At each end of a case lid, two rims butt together at a right angle. They need an outside tie, in plain view, that stops the joint from opening.

Datum: the free corner of the lid, x along one edge and y along the other.

- Both rims are 10 mm wide, with their faces flush.
- Each has one hole for a 3 mm rivet, at (20.5, 6.5) and (6.5, 20.5) mm.
- The panel between the rims has a raised pattern that comes up to the same level.
- Another lid and the case's base close against the two edges, so nothing may pass x = 0 or y = 0.
- Lifting the case may put 75 N across the joint, from one rivet to the other.
- Hands and sleeves brush past it. Bright finish, indoor use.
- Four per case, 240,000 a year.

Two rivets and a right angle call for a flat L. It is blanked and pierced from 1 mm DC01 steel strip, tumbled and chromed.

The legs are 11 mm wide and 25.5 mm long, starting exactly at the lid's two edges. That covers the 10 mm rims and leaves 2.9 mm of metal between each 3.2 mm hole and the nearest edge, so piercing does not bulge the rim of the plate.

For strength, take the full 75 N at one rivet. The leg's root is 9.5 mm away, so it sees 712 Nmm in its own plane. An 11 x 1 mm section has a modulus of 20 mm³, which gives 35 MPa, far below the yield of mild steel.

The leg ends are rounded at 4.5 mm because sleeves catch on square tips. The two corners on the diagonal have 1 mm radii.

The model, in CadQuery:

```python
"""Rim plate."""

import cadquery as cq

HOLE = 3.2
SHEET = 1
RIVET_LINE = 6.5  # from the closing face of a rim
PLATE_LEG, PLATE_W, PLATE_RIVET = 25.5, 11, 20.5
PLATE_HOLES = [(RIVET_LINE, PLATE_RIVET), (PLATE_RIVET, RIVET_LINE)]

plate = (
    cq.Workplane("XY")
    .polyline([
        (0, 0),
        (PLATE_LEG, 0),
        (PLATE_LEG, PLATE_W),
        (PLATE_W, PLATE_W),
        (PLATE_W, PLATE_LEG),
        (0, PLATE_LEG),
    ])
    .close()
    .extrude(SHEET)
)
plate = (
    plate.edges("|Z")
    .filter(lambda e: max(e.Center().x, e.Center().y) > PLATE_W + 1)
    .fillet(PLATE_W / 2 - 1)
)
plate = (
    plate.edges("|Z")
    .filter(lambda e: abs(e.Center().x - e.Center().y) < 0.1)
    .fillet(1)
)
plate = (
    plate.faces(">Z")
    .workplane(origin=(0, 0, 0))
    .pushPoints(PLATE_HOLES)
    .hole(HOLE)
)

result = plate
```
